- The fixed upper half of a lower leg's telescope on a walking exoskeleton.
- All positions are measured down from the knee axis.
- Knee arm: 24.9 mm spigot from 115 to 165, with its shoulder at 115; bonded, with an M5 cross bolt along the knee axis direction at 128.
- Sliding tube: outside 24.9 mm, enters from below.
- Clamp: bore 30 mm, from 338 to 350; must squeeze this tube onto the sliding one. Its M4 keeper screw stands at 344, at the back on both legs.
- Collar: bonded round 30 mm from 308 to 324. Its M6 key screw passes inward at 316, on the side toward the leg.
- Calf cuff: clamp bore 30 mm, 30 mm tall, normally centred at 150. It slides down to a stop at 192 on a 5 × 3 × 56 mm key on the outer side.
- Design bending 150 Nm in the walking direction, with the ankle locked; 82 Nm twist from the cuff.
- Sweat and light rain; 200 a year.

Spigot, clamps and sliding tube call for a plain round tube of 30 × 25 mm. Drawn 7075 comes close to that. It is sawn to 235 mm and reamed, then hard anodised against wear from sliding. Bending gives 150,000 / 1,372 = 109 MPa.

To let the clamp close it, the lower end is slit on two opposite sides, 3 mm wide and 25 mm deep. The slits end 1 mm short of the collar's bonded land, so the glue cannot hold them open.

Slits, keyseat and bolt holes face along the knee axis, where walking loads bend the tube least. The keyseat runs from 135 to 191 and covers the cuff's travel. It is 1.2 mm deep and leaves 1.3 mm of the 2.5 mm wall.

The spigot's bond sees 82,000 / (3,911 × 12.45) = 1.7 MPa in twist. Keeper holes at front and back let one tube serve either leg, turned half round so that its keyseat still faces outward.

The part in FreeCAD (millimetres):

```python
"""Shank tube."""

import FreeCAD as App
import Part
from FreeCAD import Vector

KEY_W = 3
OUTER_D = 30
INNER_D = 25
SHANK_BOLT = 128
SHANK_TUBE = (115, 350)
COLLAR_LENGTH = 44
TUBE_CLAMP_H = 12
SLIT_W = 2
SLIT_LENGTH = 25
KEY_FROM_END = TUBE_CLAMP_H + COLLAR_LENGTH / 2
SPOT_D, SPOT_DEPTH = 10, 1
CUFF_KEY_W, CUFF_KEY_LENGTH, CUFF_KEY_DEPTH = 5, 56, 1.2  # a low key that covers the clamp's travel and leaves over half of the tube's wall
CUFF_KEY_AT = 163
CLEAR = {3: 3.4, 4: 4.5, 5: 5.5, 6: 6.6}


def cross_bolt(y, d):
    """An M5 cross hole along z through a round of diameter d, spot-faced on both sides."""
    drill = Part.makeCylinder(CLEAR[5] / 2, d + 2, Vector(0, y, -d / 2 - 1))
    spots = [Part.makeCylinder(SPOT_D / 2, 2 * SPOT_DEPTH, Vector(0, y, way * (d / 2 - SPOT_DEPTH)), Vector(0, 0, way)) for way in (1, -1)]
    return [drill, *spots]


def outer_tube_holes(span, bolt):
    depth = 4
    key_hole = Part.makeCylinder(6.1 / 2, 2 * depth, Vector(0, KEY_FROM_END - span[1], depth - OUTER_D / 2), Vector(0, 0, -1))
    return [*cross_bolt(-bolt, OUTER_D), key_hole]


def keeper_holes(span):
    """The tip of the tube clamp's keeper screw stands in one of these, on the left leg or the right."""
    depth = 3
    return [Part.makeCylinder(4.2 / 2, 2 * depth, Vector(way * (OUTER_D / 2 - depth), TUBE_CLAMP_H / 2 - span[1], 0), Vector(way, 0, 0)) for way in (1, -1)]


def rod_along_y(d, y0, y1):
    return Part.makeCylinder(d / 2, y1 - y0, Vector(0, y0, 0), Vector(0, 1, 0))


def slot_along_y(length, width, y, z, height):
    """A round-ended slot of the given overall length, centred on y and rising from z."""
    r = width / 2
    y0, y1 = y - length / 2 + r, y + length / 2 - r
    outline = Part.Wire([
        Part.LineSegment(Vector(r, y0, z), Vector(r, y1, z)).toShape(),
        Part.Arc(Vector(r, y1, z), Vector(0, y1 + r, z), Vector(-r, y1, z)).toShape(),
        Part.LineSegment(Vector(-r, y1, z), Vector(-r, y0, z)).toShape(),
        Part.Arc(Vector(-r, y0, z), Vector(0, y0 - r, z), Vector(r, y0, z)).toShape(),
    ])
    return Part.Face(outline).extrude(Vector(0, 0, height))


span = SHANK_TUBE
bolt = SHANK_BOLT

tube = rod_along_y(OUTER_D, -span[1], -span[0])
tube = tube.cut(rod_along_y(INNER_D, -span[1] - 1, -span[0] + 1))
tube = tube.cut(slot_along_y(2 * SLIT_LENGTH, SLIT_W + 1, -span[1], -OUTER_D, 2 * OUTER_D))
# the keyseat lies on the neutral axis
tube = tube.cut(slot_along_y(CUFF_KEY_LENGTH, CUFF_KEY_W, -CUFF_KEY_AT, OUTER_D / 2 - CUFF_KEY_DEPTH, KEY_W))
for hole in outer_tube_holes(span, bolt) + keeper_holes(span):
    tube = tube.cut(hole)

result = tube
Part.show(result)
```
